Lid for a removable two-cell battery, closed for good at the factory. Take the rim of the ABS tray as z 0, up positive, in mm.

The tray is 34.8 × 82.5 outside, with corner radii of 2.5 at the nose and 1.6 at the rear, and 1.0 walls. In the aircraft a fixed plate passes 1.3 above the rim, and the battery slides in under it.

The upper cell's face lies at −3.6, with 4 mm of soft foam on it. The cells may swell by a tenth with age, 1.9 in all. A circuit board, 32 wide and 1 thick, stands upright in slots in the tray, 7 to 8 from the nose's outer face. Its top edge is at −0.9 and it must not lift when a charging lead is pulled. Owners drop batteries, and nobody should be able to open one. 60,000 a year.

Nobody should open it, so the joint is an ultrasonic weld without screws. That asks for the tray's own plastic, ABS, and a ridge to melt: 0.35 mm high, running all round above the middle of the tray's wall.

The lid is 1 mm thick and leaves 0.3 mm under the fixed plate. Its edges lean in by 3° and its top edge is chamfered, so it does not catch on the way in.

Short tongues, 0.9 mm deep, stand just inside the tray's walls and centre the lid before the weld. Two more ribs reach down to 0.1 mm above the board and keep it in its slots.

The lid squeezes the 4 mm foam to 3.6 mm, which holds the cells. When they swell by 1.9 mm, the foam still has 1.7 mm.

All the ribs point one way, so the injection mould is a plain two-part tool.

CAD program (build123d, mm):

```python
"""Battery lid. Drawn in the aircraft's place: the tray's rim, the brief's z 0, lies at z = LID_Z = 44.3, up positive.
The nose points to -y, with its outer face at y = -36.5."""

import math
from build123d import *

DRAFT = 0.7  # degrees, on the ribs and tongues
PACK_W, PACK_FRONT, PACK_REAR, PACK_Z, PACK_TOP, PACK_WALL = 34.8, -36.5, 46, 20.8, 45.3, 1
PACK_R = 2.5
WELD_RIDGE = 0.35
LID_Z, CELL_Z = PACK_TOP - PACK_WALL, PACK_Z + PACK_WALL
PACK_BOARD = (32, 21.6, 1)
PACK_BOARD_Y, PACK_BOARD_Z = -28.5, CELL_Z + PACK_BOARD[1] / 2


def tan(degrees):
    return math.tan(math.radians(degrees))


def both(half):
    """The corners of a symmetric outline from those of its +x half."""
    return [*half, *((-p[0], *p[1:]) for p in reversed(half) if p[0])]


def oblong(x0, x1, y0, y1, r=0):
    return [(x0, y0, r), (x1, y0, r), (x1, y1, r), (x0, y1, r)]


def drafted(corners, z0, z1, lean, at=None, inset=0):
    """A prism on anticlockwise corners (x, y, radius) that hold at height at. Its walls stand in by inset and lean
    inward by lean degrees as they rise; each is one number, or one for each side."""
    n, at = len(corners), z0 if at is None else at
    lean, inset = (v if isinstance(v, (list, tuple)) else [v] * n for v in (lean, inset))
    spots = [Vector(*c[:2]) for c in corners]
    ways = [(spots[(i + 1) % n] - spots[i]).normalized() for i in range(n)]
    inward = [Vector(-w.Y, w.X) for w in ways]
    shifts = [[inset[i] + (z - at) * tan(lean[i]) for i in range(n)] for z in (z0, z1)]
    rings = ([], [])
    for i in range(n):
        a, b = ways[i - 1], ways[i]
        turn = math.atan2(a.cross(b).Z, a.dot(b))
        given, hand = corners[i][2] if len(corners[i]) > 2 else 0, math.copysign(1, turn)
        radii = [given - hand * (s[i] + s[i - 1]) / 2 for s in shifts]
        radii = radii if given and min(radii) > 0.15 else (0, 0)
        for ring, s, z, r in zip(rings, shifts, (z0, z1), radii):
            p = spots[i] + Vector(0, 0, z) + inward[i - 1] * s[i - 1] + a * ((s[i] - s[i - 1] * math.cos(turn)) / a.dot(inward[i]))
            start, end = p - a * (r * abs(math.tan(turn / 2))), p + b * (r * abs(math.tan(turn / 2)))
            centre = start + inward[i - 1] * (hand * r)
            arc = Edge.make_three_point_arc(start, centre + (p - centre).normalized() * r, end) if r else None
            ring.append((start, end, arc, centre, turn))
    faces = [Face(Wire([e for i, c in enumerate(ring) for e in (c[2], Edge.make_line(c[1], ring[(i + 1) % n][0])) if e is not None])) for ring in rings]
    for i, (low, high) in enumerate(zip(*rings)):
        faces.append(Face(Wire.make_polygon([low[1], rings[0][(i + 1) % n][0], rings[1][(i + 1) % n][0], high[1]])))
        if low[2] is not None and math.hypot(*tuple(low[3] - high[3])[:2]) < 1e-7:
            faces.append(Face.revolve(Edge.make_line(low[0], high[0]), abs(math.degrees(low[4])), Axis(low[3], (0, 0, low[4]))))
        elif low[2] is not None:
            faces.append(Face.make_surface_from_curves(low[2], high[2]))
    return Solid(Shell(faces)).fix()


def rib(x0, x1, y0, y1, z0, z1):
    """A drafted rib that has these sizes at its tip z1 and its root at z0."""
    return drafted(oblong(x0, x1, y0, y1), min(z0, z1), max(z0, z1), DRAFT if z1 > z0 else -DRAFT, at=z1)


def pair(shape):
    return [shape, shape.mirror(Plane.YZ)]


def pack_plan():
    return both([(PACK_W / 2, PACK_FRONT, PACK_R), (PACK_W / 2, PACK_REAR, 1.6)])


side, front, rear = PACK_W / 2 - PACK_WALL - 0.05, PACK_FRONT + PACK_WALL + 0.05, PACK_REAR - PACK_WALL - 0.05
with BuildPart() as lid:
    add(drafted(pack_plan(), LID_Z, PACK_TOP, 3))
    chamfer(lid.faces().sort_by(Axis.Z)[-1].edges(), 0.35)
    # The energy director runs all round, and melts into the tray's rim
    outer, inner = (drafted(pack_plan(), LID_Z - WELD_RIDGE, LID_Z, lean, inset=PACK_WALL / 2 + lean / 1000) for lean in (-35, 35))
    add(outer - inner)
    tongues = [(side - 1, side, -26, 42), (8, 14, front, front + 1), (2, 12, rear - 1, rear)]  # locate it for welding
    for plan in tongues:
        add(pair(rib(*plan, LID_Z + 0.2, LID_Z - 0.9)))
    add(pair(rib(13.8, 14.8, PACK_BOARD_Y - 2.5, PACK_BOARD_Y + 1.5, LID_Z + 0.2, PACK_BOARD_Z + PACK_BOARD[1] / 2 + 0.1)))  # keep the board down in its slot

result = lid.part
```
